- Job: carry a glass code disc on the end of a motor shaft, running true at up to 6000 rpm.
- Datum: the shaft's end face, positive away from the motor.
- Shaft stub: 7.99 mm diameter, 8 mm long, with an M3 thread in its end.
- A shim between shaft end and hub, 0.1 to 1 mm thick and 0.5 mm as a rule, trims the height.
- Disc: 26 mm outside, 11.6 mm bore, 1 mm thick. Its underside belongs at +2.4 mm with the usual shim. It is nudged sideways under a camera until its track runs true, then glued.
- A fixed plastic floor surrounds the hub from -4 to -2.5 mm, with a 13 mm hole.
- The circuit board's underside is at +6 mm; nothing that turns may touch it.
- A sensor, 5 mm square, hangs from the board down to +5.1 mm, its middle 10.7 mm from the axis. The disc's upper face belongs 1.7 mm from it, within 0.1 mm; the shim is chosen for that.
- Load: only the disc's own inertia. Quantity: 30,000 a year.

Runout matters here, strength does not. Free-cutting brass bar lets one chucking produce the bore, its floor, the disc seat and the boss, so all four share an axis.

The 8 mm bore slides over 6 mm of the stub with 0.01 mm of play. Its floor sits on the shim, and from there to the disc seat is 1.9 mm; with 0.5 mm of shim that makes the 2.4 mm asked.

A flange of 20 mm, 1.2 mm thick, gives the glass a broad glued seat. The boss is 11.3 mm, so the disc can shift 0.15 mm any way while it is centred. A tight boss would pass its own error on to the track.

One M3 screw clamps the hub through a 1.5 mm web. Its head sinks into a 6 mm counterbore and ends at +5 mm, 1 mm short of the board. The 12 mm body leaves 0.5 mm all round in the plastic floor.

CAD program (build123d, mm):

```python
"""Encoder hub.

z = 0 is its open end, 6 mm to the motor's side of the shaft's end face with the usual shim; z runs away from the motor.
STUB_END, HUB_AT, DISC_AT and HUB_FLOOR are measured from the motor's mounting face.
"""

from build123d import *

M3 = (3, 0.5, 2.5, 3.4)
HEAD_BORE = 6
STUB_D = 8
STUB_END = 74.5
HUB_AT, HUB_D, HUB_FLANGE_D, HUB_FLANGE_T, HUB_WEB = 68.5, 12, 20, 1.2, 1.5
DISC_AT = 76.9
DISC_BORE = 11.6
DISC_T = 1
DISC_FLOAT = 0.15  # round the hub's boss, so that the disc can be centred on its track
GAP_SHIM = 0.5  # chosen from 0.1 to 1 for each motor, to bring the disc 1.7 from the sensor within 0.1
HUB_FLOOR = STUB_END + GAP_SHIM
FROM_BASE = (Align.CENTER, Align.CENTER, Align.MIN)


def outline(corners, plane=Plane.XY):
    """A flat face through corners (u, v), or (u, v, radius) where they are rounded."""
    if sum(a[0] * b[1] - a[1] * b[0] for a, b in zip(corners, corners[1:] + corners[:1])) < 0:
        corners = corners[::-1]  # anticlockwise, so that it faces the way its plane does
    with BuildSketch(mode=Mode.PRIVATE) as flat:
        Polygon(*[c[:2] for c in corners], align=None)
        for u, v, radius in (c for c in corners if len(c) == 3):
            fillet(flat.vertices().sort_by_distance((u, v, 0))[0], radius)
    return plane * flat.face()


def turned(corners, mode=Mode.ADD):
    """Revolves a section of (radius, z) corners about z."""
    revolve(outline(corners, Plane.XZ), Axis.Z, mode=mode)


def bored(diameter, z0, z1):
    """Cuts a round hole from z0 to z1 at the current locations."""
    with Locations((0, 0, min(z0, z1))):
        Cylinder(diameter / 2, abs(z1 - z0), align=FROM_BASE, mode=Mode.SUBTRACT)


def hub_profile():
    """The hub's outside as (radius, z), from its open end."""
    disc, r, boss = DISC_AT - HUB_AT, HUB_D / 2, DISC_BORE / 2 - DISC_FLOAT
    top = disc + DISC_T + 1
    return [(r - 0.3, 0), (r, 0.3), (r, disc - HUB_FLANGE_T), (HUB_FLANGE_D / 2, disc - HUB_FLANGE_T),
            (HUB_FLANGE_D / 2, disc), (boss, disc), (boss, top - 0.3), (boss - 0.3, top)]


floor, top = HUB_FLOOR - HUB_AT, hub_profile()[-1][1]
with BuildPart() as hub:
    turned([(STUB_D / 2 + 0.3, 0), *hub_profile(), (0, top), (0, floor), (STUB_D / 2, floor), (STUB_D / 2, 0.3)])
    bored(M3[3], floor, top)
    bored(HEAD_BORE, floor + HUB_WEB, top)

result = hub.part
```
